Turning a control fin from inside a sealed, air-filled gear case at 300 m depth (3 MPa) is this shaft's job. Heights are from the motor's axis, outward positive. It runs in plain bushes: 22 mm bore from −56 to −42, and 35 mm bore from 30 to 48.5, whose inner face takes outward thrust. O-rings grip it at 52.4 and 57.4. A bevel wheel with 22 mm bore and a 6 x 6 x 20 key sits from −42 to −18. The fin's stock has a 28 mm pilot reaching down to 31, an M8 screw and two 6 mm dowels on an 18 mm circle. A 6 mm stop pin works at 25. An angle sensor below −57 reads a 6 x 2.5 mm magnet. The fin's load is 900 N at 260 mm, with 60 N m peak torque. Yearly need: 32.

The outer end is wet and runs on rubber seals, so the shaft is 316, turned from both ends; keyway and cross holes are milled.

Bending peaks in the upper bush: 900 N x 221 mm = 199 N m. There the shaft is a tube, 35 mm outside and 28 mm inside, with a modulus of about 2,450 mm³, so it sees 81 MPa even without help from the stock in its socket. Below, a 28 mm shank steps down to 22 mm for wheel and lower bush, and its shoulder passes the sea's inward push through the wheel to the lower bush.

A 46 mm collar under the upper bush keeps the shaft in, with 0.3 mm end play, and gives the stop pin 12 mm of seat. The driving dowels stand in the socket's floor, so torque enters at the stock's foot, where it isn't bent. The magnet is glued into the lower end.

The model, in CadQuery:

```python
"""Fin shaft."""

import math
import cadquery as cq

EDGE = 0.5  # lead-in chamfer
PILOT_PLAY = 0.04  # off a spigot's diameter
RUN_PLAY = 0.08  # off a journal's diameter
DOWEL_IN = 10
DOWEL_SEAT = 5.98
DRILL_POINT = 118

CASE_FLOOR = -44
LOWER_JOURNAL = 22
UPPER_JOURNAL = 35
BUSH_FLANGE = 2
WHEEL_BACK = CASE_FLOOR + BUSH_FLANGE
WHEEL_FRONT = -18
SHAFT_BOTTOM, SHANK_D, COLLAR_D, COLLAR_Z, SHAFT_TOP, END_PLAY = -57, 28, 46, (20, 30), 68, 0.3
SOCKET_D = 28
SOCKET_FLOOR = 31
DRIVE_DOWELS = [(0, 9), (0, -9)]  # they turn the stock at its foot, where it isn't bent
WHEEL_KEY, KEY_DEPTH = (6, 6, 20), 3.5  # DIN 6885 A: width, height, length
WHEEL_KEY_Z = (WHEEL_BACK + WHEEL_FRONT) / 2
STOP_PIN_Z = 25
STOP_PIN_IN = 12
MAGNET_D, MAGNET_H = 6, 2.5  # magnetised across its diameter
THREAD_D, THREAD_DRILL, THREAD_DEPTH, THREAD_DRILLED = 8, 6.8, 14, 16.5

lower_r = (LOWER_JOURNAL - RUN_PLAY) / 2
wheel_r = (LOWER_JOURNAL - PILOT_PLAY / 2) / 2
upper_r = (UPPER_JOURNAL - RUN_PLAY) / 2
collar_top = COLLAR_Z[1] - END_PLAY
FIN_SHAFT = [
    (0, SHAFT_BOTTOM),
    (lower_r - 2.5, SHAFT_BOTTOM), (lower_r, SHAFT_BOTTOM + 2.5),
    (lower_r, WHEEL_BACK), (wheel_r, WHEEL_BACK + 1), (wheel_r, WHEEL_FRONT),
    (SHANK_D / 2 - EDGE, WHEEL_FRONT), (SHANK_D / 2, WHEEL_FRONT + EDGE),
    (SHANK_D / 2, COLLAR_Z[0]),
    (COLLAR_D / 2 - EDGE, COLLAR_Z[0]), (COLLAR_D / 2, COLLAR_Z[0] + EDGE),
    (COLLAR_D / 2, collar_top - EDGE), (COLLAR_D / 2 - EDGE, collar_top),
    (upper_r, collar_top),
    (upper_r, SHAFT_TOP - 1), (upper_r - 1, SHAFT_TOP),
    (SOCKET_D / 2 + EDGE, SHAFT_TOP), (SOCKET_D / 2, SHAFT_TOP - EDGE),
    (SOCKET_D / 2, SOCKET_FLOOR), (0, SOCKET_FLOOR),
]


def turn(section):
    """Revolves a section about Z."""
    return cq.Workplane("XZ").polyline(section).close().revolve(360, (0, 0, 0), (0, 1, 0))


def drill(d, depth):
    """A blind hole with its drill point, going down from the origin."""
    r = d / 2
    point = r / math.tan(math.radians(DRILL_POINT / 2))
    return turn([(0, 0.4), (r, 0.4), (r, -depth), (0, -depth - point)])


shaft = turn(FIN_SHAFT)

# Threads are plain, at their major diameter.
thread = cq.Workplane("XY", origin=(0, 0, SOCKET_FLOOR)).circle(THREAD_D / 2).extrude(-THREAD_DEPTH)
shaft = shaft.cut(drill(THREAD_DRILL, THREAD_DRILLED).translate((0, 0, SOCKET_FLOOR))).cut(thread)

stop_pin = drill(DOWEL_SEAT, STOP_PIN_IN).rotate((0, 0, 0), (0, 1, 0), -90)
shaft = shaft.cut(stop_pin.translate((-COLLAR_D / 2, 0, STOP_PIN_Z)))

magnet = cq.Workplane("XY", origin=(0, 0, SHAFT_BOTTOM)).circle((MAGNET_D + 0.1) / 2).extrude(MAGNET_H)
shaft = shaft.cut(magnet)

for x, y in DRIVE_DOWELS:
    shaft = shaft.cut(drill(DOWEL_SEAT, DOWEL_IN).translate((x, y, SOCKET_FLOOR)))

# The floor of the shaft's keyway faces +X; the key lies along the shaft.
key_place = cq.Plane((LOWER_JOURNAL / 2 - KEY_DEPTH, 0, WHEEL_KEY_Z), (0, 0, 1), (1, 0, 0))
keyway = cq.Workplane(key_place).slot2D(WHEEL_KEY[2], WHEEL_KEY[0]).extrude(WHEEL_KEY[1])
result = shaft.cut(keyway)
```
